- One half of the gearbox in a toy robot's foot. The other half sets the gear centres.
- Datum: drive axle at the joint plane. Positions are (forward, up); depths are minus on this half's side.
- Motor (−30, 2.4): 20 mm round, 15 mm between upright flats, depth −18.8 to +6.2, with a 10 x 2 mm tail boss. Its two 0.9 mm wires leave upward in front of the link, at −40.7 forward.
- Gear spindles, 2 mm, at (−19.9, 2.4) and (−9.8, 2.4), starting at −3. Gear faces at +8.5 and +11.2.
- Axle: 2 mm, in a 4.4 mm bush.
- Ankle pin: 3 mm, through (−27, 17.5).
- Link pin: 3 x 16 mm, fast here, centred at (−47, 17.5). A 3.2 mm link swings on it, and its far end sits in a slot of the other half, close up and down.
- Other half: bosses for 2.3 mm screws at (−54.2, −4.5), (13.8, −1.5) and (−19.6, 16.9), the last with a 3.7 x 1 mm spigot.
- Wheels start at −20.3.
- Fluffy floors; 200,000 a year.

Every shaft runs across the foot, so I make this half a tray that opens toward the joint plane. All its bores then lie along the mould's pull and need no slides. It is ABS with 1.2 mm walls, and its outer face is at −20, just clear of the wheels.

The other half places the gears, so the spindles' feet have 0.2 mm of play here and can't fight it. Their bosses rise past the joint plane to 0.15 mm below each gear and act as thrust faces. They are hollowed from outside, because bosses this tall would sink. The second is cut away on one side where the first gear passes.

Ribs hold the motor by its flats, and its tail boss sits in the end wall. The first spindle's boss passes the motor's flat by only 0.17 mm, and a full 0.6 mm radius at the boss's root would hold the motor's edge about 0.2 mm off the wall. So I cut the radius away beside the motor, to 0.1 mm from its flat and 0.05 mm into the wall, and the motor seats. A 2.4 mm guide keeps the axle upright while the case is closed. The bush and the link pin are pressed in. The spigot and the link pin locate the halves, so the screw holes are an easy 2.8 mm.

CAD program (build123d, mm):

```python
"""Motor case. X runs forward, Y up, and Z = 0 is the joint plane. The origin lies at floor level, 38 behind the drive axle and 13.5 below it."""

import math
from build123d import *

DRAFT = 0.6  # bosses, ribs and wells
RIB, LEAD_IN, PRESS_LAND = 1.25, 0.5, 2.5
ROOT_R = 0.6
CROSSING_R = 0.4
DEEP = 42  # further than any wall lies from its seam
ANKLE_Z = 31
PIVOT_Y, LINK_Y = 11, -9  # the body's weight stands between leg and link, and seats the pins of both
SOLE_Z = 1.8
FOOT_WALL = 1.5
WELL_FLOOR = 2
BOSS_D = 4.2
LINK_THICK = 3.2
LINK_EYE = 7
PIN_D = 3
RUNNING = 0.2
SEAT_PLAY = 0.05
BUSH_PRESS = 0.05
LINK_PIN_LENGTH = 16
MODULE = 0.5
PINION_SHIFT = 0.4
WHEEL_SHIFT = -0.2
GEAR_FLOAT = 0.15
PINION_TEETH, WHEEL_TEETH = 8, 32
WHEEL_FACE = 2.1
PINION_FACE = 3.8
GEAR_GAPS = (0.6, 0.7)
SHAFT_D, SPINDLE_LENGTH, SPINDLE_TOP, SPINDLE_BOSS_D = 2, 22, 19, 4.3  # the spindles are ISO 2338 pins
AXLE_GUIDE_D = 2.4
BUSH_D, BUSH_LENGTH, BUSH_FLANGE_D, BUSH_FLANGE = 4.4, 2.8, 6.2, 1
TYRE_D = 27
AXLE_Y, TRAIN_RISE = 38, 14
MOTOR_D = 20
MOTOR_FLATS = 15
MOTOR_LENGTH = 25
MOTOR_BOSS = 1.6
MOTOR_TAIL_D = 10
CASE_HALF = 20
CASE_WALL = 1.2
CASE_BEARING_Z = 17.5
CASE_EAR = 3
SPIGOT_D = 3.8
SPIGOT = 1
CASE_Z, CASE_REAR, CASE_FRONT, CASE_TOP, TOWER_FRONT, TOWER_TOP, CASE_WIRE_Y = SOLE_Z + FOOT_WALL, -12.6, 48.4, 26.2, 14.6, 34.4, -2.7
CASE = [(CASE_REAR, CASE_Z, 3), (CASE_FRONT, CASE_Z, 8), (CASE_FRONT, 18.5, 8), (39, CASE_TOP, 10), (TOWER_FRONT, CASE_TOP, 1), (TOWER_FRONT, TOWER_TOP, 3.2), (CASE_REAR, TOWER_TOP, 3.2)]
CASE_SCREWS = [(-16.2, 9, 0, 0), (51.8, 12, 180, 0), (18.4, 30.4, 180, SPIGOT)]  # (forward, height, way to the wall, spigot)
SPIGOT_AT, EAR_HOLE_D = CASE_SCREWS[-1][:2], 2.8  # the one spigot places the gear case, and the link pin in its slot clocks it; the screws have room
AXLE_AT = Vector(AXLE_Y, TYRE_D / 2)
STAGE = MODULE * ((PINION_TEETH + WHEEL_TEETH) / 2 + PINION_SHIFT + WHEEL_SHIFT)
SECOND_AT = AXLE_AT + Vector(-STAGE, 0).rotate(Axis.Z, -TRAIN_RISE)
FIRST_AT, MOTOR_AT = SECOND_AT - Vector(STAGE, 0), SECOND_AT - Vector(2 * STAGE, 0)
MOTOR_FACE_Z = CASE_WALL - CASE_HALF + MOTOR_LENGTH
FIRST_Z = MOTOR_FACE_Z + MOTOR_BOSS + 0.7
SECOND_Z = FIRST_Z + WHEEL_FACE + GEAR_GAPS[0]
SPINDLES, BUSH_FACE = [(FIRST_AT, FIRST_Z), (SECOND_AT, SECOND_Z)], CASE_HALF + 0.1


def tan(degrees):
    return math.tan(math.radians(degrees))


def outline(corners, inset=0.0, z=0.0):
    """A face through corners (x, y, radius), drawn in by inset."""
    points = [Vector(x, y, z) for x, y, _ in corners]
    hand = math.copysign(1, sum(a.cross(b).Z for a, b in zip(points, points[1:] + points[:1])))
    ways = [(b - a).normalized() for a, b in zip(points, points[1:] + points[:1])]
    bends = []
    for point, before, after, corner in zip(points, ways[-1:] + ways, ways, corners):
        turn = math.atan2(before.cross(after).Z, before.dot(after))
        point += Vector(-before.Y - after.Y, before.X + after.X) * (hand * inset / (1 + before.dot(after)))
        radius = max(corner[2] - inset * math.copysign(1, turn * hand), 0.3) if corner[2] else 0
        bends.append([point, before, after, radius * abs(math.tan(turn / 2))])
    for a, b in zip(bends, bends[1:] + bends[:1]):
        share = ((b[0] - a[0]).length - 0.2) / max(a[3] + b[3], 1e-9)
        if share < 1:
            a[3], b[3] = a[3] * share, b[3] * share
    edges = []
    for (point, before, after, cut), following in zip(bends, bends[1:] + bends[:1]):
        if cut > 1e-6:
            edges.append(Edge.make_tangent_arc(point - before * cut, before, point + after * cut))
        edges.append(Edge.make_line(point + after * cut, following[0] - after * following[3]))
    return Face(Wire(edges))


def oblong(x0, x1, y0, y1, radius=0):
    return [(x0, y0, radius), (x1, y0, radius), (x1, y1, radius), (x0, y1, radius)]


def block(x0, x1, y0, y1, z0, z1):
    return Solid.make_box(abs(x1 - x0), abs(y1 - y0), abs(z1 - z0), Plane((min(x0, x1), min(y0, y1), min(z0, z1))))


def prism(corners, wide, narrow, draft=DRAFT, inset=0.0):
    """An outline at the level wide, run to the level narrow with draft."""
    face = outline(corners, inset)
    face = face if face.normal_at().Z > 0 else outline(corners[::-1], inset)
    way = (0, 0, abs(narrow - wide))
    solid = Solid.extrude_taper(face, way, draft) if draft else Solid.extrude(face, way)
    return Pos(Z=wide) * (solid if narrow > wide else solid.mirror(Plane.XY))


def post(at, diameter, tip, root, draft=DRAFT):
    """A round boss or pin: the diameter holds at its tip, and grows toward its root."""
    length = abs(root - tip)
    place = Plane((*tuple(at)[:2], tip), z_dir=(0, 0, root - tip))
    return Solid.make_cone(diameter / 2, diameter / 2 + length * tan(draft), length, place) if draft else Solid.make_cylinder(diameter / 2, length, place)


def rib(x0, x1, y0, y1, tip, root, radius=0):
    """A rib: the rectangle holds at its tip, and grows toward its root."""
    return prism(oblong(x0, x1, y0, y1, radius), root, tip, inset=-abs(root - tip) * tan(DRAFT))


def lead_in(at, diameter, mouth, way, size=LEAD_IN):
    """The chamfer at the mouth of a bore that runs on along way x Z."""
    return Solid.make_cone(diameter / 2 + size + 0.1, diameter / 2 - 0.2, size + 0.3, Plane((*tuple(at)[:2], mouth - way * 0.1), z_dir=(0, 0, way)))


def cushion(corners, foot, top, edge, inset=0.0, draft=1.0):
    """A drafted prism from foot to top, with its top edge rounded."""
    solid = prism(corners, foot, top - math.copysign(inset, top - foot), draft, inset)
    return solid.fillet(max(edge - inset, 0.4), solid.faces().sort_by(Axis.Z)[-1 if top > foot else 0].edges())


def one(shape):
    (solid,) = shape.solids()
    return solid


def on_seam(edge):
    return all(abs((edge @ along).Z) < 1e-3 for along in (0, 0.5, 1))


def add_rooted(room, features, radius=ROOT_R):
    """Stands ribs or bosses in the room of a shell, with a radius wherever they meet what is there."""
    add(features, mode=Mode.SUBTRACT)
    fillet([edge for edge in room.edges(Select.NEW) if not on_seam(edge)], radius)


def running_bore(at, diameter, mouth, floor):
    """A drafted bore for a pin, with its lead-in; it is narrowest at its floor."""
    way = math.copysign(1, floor - mouth)
    return one(post(at, diameter, floor, mouth - way * 0.05).fuse(lead_in(at, diameter + 2 * abs(floor - mouth) * tan(DRAFT), mouth, way, 0.4)))


def press_bore(at, diameter, mouth, floor):
    """A bore that grips a pin: a plain land at its floor, drafted from there to its lead-in."""
    land = floor - math.copysign(PRESS_LAND, floor - mouth)
    return one(post(at, diameter, floor, land, 0).fuse(running_bore(at, diameter, mouth, land)))


def case_body(side, inset=0.0):
    return cushion(CASE, 0, side * CASE_HALF, 1.5 * CASE_WALL, inset, DRAFT)


def spindle_boss_tip(level, side):
    """The bosses of both cases are the thrust faces of their gear."""
    return level + WHEEL_FACE + PINION_FACE + GEAR_FLOAT if side > 0 else level - GEAR_FLOAT


def bush_recess(side, wider=0.0):
    return post(AXLE_AT, BUSH_FLANGE_D + 1 + wider, side * (BUSH_FACE - BUSH_FLANGE - wider / 2), side * DEEP, 0)


def spindle_bosses(side):
    return [post(at, SPINDLE_BOSS_D, spindle_boss_tip(level, side), side * (CASE_HALF - CASE_WALL / 2)) for at, level in SPINDLES]


def spindle_boss_cores(wider=0.0):
    """They hollow the motor case's tall bosses from outside."""
    return [post(at, SHAFT_D + 0.2 + wider, SPINDLE_TOP - SPINDLE_LENGTH - CASE_WALL + wider / 2, -DEEP) for at, _ in SPINDLES]


def axle_guide_bore(wider=0.0):
    """It keeps the axle upright while the case is closed, and clears it afterwards."""
    return post(AXLE_AT, AXLE_GUIDE_D + wider, -LEAD_IN - 0.05 * bool(wider) if wider else 0, -DEEP)


def bush_boss(side):
    return post(AXLE_AT, BUSH_FLANGE_D + 3, side * (CASE_BEARING_Z - 1.4 * (side < 0)), side * DEEP)


def tower_bosses(side):
    """For the ankle pin and the link pin; they fill the corners of the tower, and meet its walls squarely."""
    radius = PIN_D / 2 + 1.4
    return [rib(PIVOT_Y - radius, TOWER_FRONT + 4, ANKLE_Z - radius, TOWER_TOP + 4, 0, side * DEEP, radius),
            rib(CASE_REAR - 4, LINK_Y + radius, ANKLE_Z - radius, TOWER_TOP + 4, side * (LINK_THICK / 2 + RUNNING), side * DEEP, radius)]


def link_pin_slot(mouth, floor):
    """It is close up and down, where the link bears, and long fore and aft, toward the spigot."""
    high, long = (PIN_D + SEAT_PLAY) / 2, PIN_D / 2 + RUNNING
    slot = prism(oblong(LINK_Y - long, LINK_Y + long, ANKLE_Z - high, ANKLE_Z + high, high - 0.1), mouth - 0.05, floor, inset=(mouth - floor) * tan(DRAFT))
    return one(slot.fuse(lead_in((LINK_Y, ANKLE_Z), 2 * long, mouth, 1, 0.3)))


def case_bores(side):
    """The gear case alone sets the gear centres: it holds the spindles' tips closely, beside the gears. Their feet stand in the motor case with room, and are trapped there."""
    link_at, link_mouth, ankle_at = (LINK_Y, ANKLE_Z), side * (LINK_THICK / 2 + RUNNING), (PIVOT_Y, ANKLE_Z)
    if side > 0:
        pins = [*(one(post(at, SHAFT_D + SEAT_PLAY, SPINDLE_TOP + 0.15, 0, 0).fuse(lead_in(at, SHAFT_D + SEAT_PLAY, spindle_boss_tip(level, side), side, 0.3))) for at, level in SPINDLES),
                link_pin_slot(link_mouth, LINK_PIN_LENGTH / 2 + 0.2)]
    else:
        pins = [*(running_bore(at, SHAFT_D + RUNNING, spindle_boss_tip(level, side), SPINDLE_TOP - SPINDLE_LENGTH) for at, level in SPINDLES),
                press_bore(link_at, PIN_D - BUSH_PRESS, link_mouth, -LINK_PIN_LENGTH / 2), *spindle_boss_cores()]
    return [*pins, bush_recess(side), post(AXLE_AT, BUSH_D - BUSH_PRESS, side * (BUSH_FACE - BUSH_LENGTH - RUNNING), side * DEEP, 0), link_boss_core(side),
            post(ankle_at, PIN_D + SEAT_PLAY, side * (CASE_HALF + 0.1), -side), lead_in(ankle_at, PIN_D + SEAT_PLAY, side * CASE_HALF, -side, 0.3)]


def link_boss_core(side, wider=0.0):
    return post((LINK_Y, ANKLE_Z), PIN_D + wider, side * (LINK_PIN_LENGTH / 2 + 1.5 - wider / 2), side * DEEP)


def case_slot(side):
    """The link and the motor wires leave the case through this slot."""
    return prism(oblong(CASE_REAR - 6, CASE_WIRE_Y + 2.4, ANKLE_Z - LINK_EYE / 2 - 0.6, TOWER_TOP + 6), -side, side * (LINK_THICK / 2 + RUNNING), 3)


def case_ears(side):
    ears = []
    for y, z, way, spigot in CASE_SCREWS:
        half, height = BOSS_D / 2 + 0.4, CASE_EAR if side > 0 else WELL_FLOOR + spigot
        ears.append(Pos(y, z) * Rot(Z=way) * prism([(-half, -half, half - 0.1), (7, -half, 0), (7, half, 0), (-half, half, half - 0.1)], 0, side * height))
    return ears


side, flats, radius = -1, MOTOR_FLATS / 2 + 0.1, MOTOR_D / 2 + 0.1
y, z = MOTOR_AT.X, MOTOR_AT.Y
with BuildPart() as case:
    add([case_body(side), *case_ears(side)])
    with BuildPart(mode=Mode.SUBTRACT) as room:
        add(case_body(side, CASE_WALL))
        add_rooted(room, [bush_boss(side), *spindle_bosses(side)], CASE_WALL / 2)
        add_rooted(room, post(AXLE_AT, AXLE_GUIDE_D + 2.6, 0, side * DEEP), CASE_WALL / 2)
        add_rooted(room, tower_bosses(side) + [rib(at.X - RIB / 2, at.X + RIB / 2, 0, at.Y, 0, side * DEEP) for at in (FIRST_AT, SECOND_AT, AXLE_AT)], CROSSING_R)
        cradle = [(y - flats - 4, y - flats - 0.15, z - RIB / 2, z + RIB / 2), (y + flats + 0.15, y + flats + 3.5, z + 5, z + 5 + RIB), (y - RIB / 2, y + RIB / 2, 0, z - radius - 0.15)]
        add([rib(*corners, 0, side * DEEP) for corners in cradle], mode=Mode.SUBTRACT)
        fillet([edge for edge in room.edges(Select.NEW) if edge.length > 2 * RIB and not on_seam(edge)], CROSSING_R)  # the ribs' ends stay square, for the motor
        lugs = [(y + flats + 0.15, FIRST_AT.X, z - 5 - RIB, z - 5), (y + 1.5, y + 1.5 + RIB, z + radius, z + radius + 3)]
        add([rib(*corners, 0, side * DEEP) for corners in lugs], mode=Mode.SUBTRACT)
    add([post(at, SPINDLE_BOSS_D, spindle_boss_tip(level, side), 0) for at, level in SPINDLES])
    add(block(SECOND_AT.X - 4, SECOND_AT.X + 0.2, SECOND_AT.Y - 4, SECOND_AT.Y + 4, FIRST_Z - 0.6, SECOND_Z), mode=Mode.SUBTRACT)  # the first wheel passes the second boss here
    add(block(y + flats - 1, y + flats, z - 2, z + 2, CASE_WALL - CASE_HALF - 0.05, 0), mode=Mode.SUBTRACT)  # the motor's edge passes the root of the first boss here
    add(case_bores(side) + [case_slot(side), post(MOTOR_AT, MOTOR_TAIL_D + 0.1, 0, side * DEEP, 0)], mode=Mode.SUBTRACT)
    add([axle_guide_bore(), lead_in(AXLE_AT, AXLE_GUIDE_D, 0, side)], mode=Mode.SUBTRACT)
    with Locations(*(spot[:2] for spot in CASE_SCREWS)):
        Hole(EAR_HOLE_D / 2, WELL_FLOOR + SPIGOT)
    with Locations(SPIGOT_AT):
        Hole((SPIGOT_D + 0.1) / 2, SPIGOT)

result = case.part
```
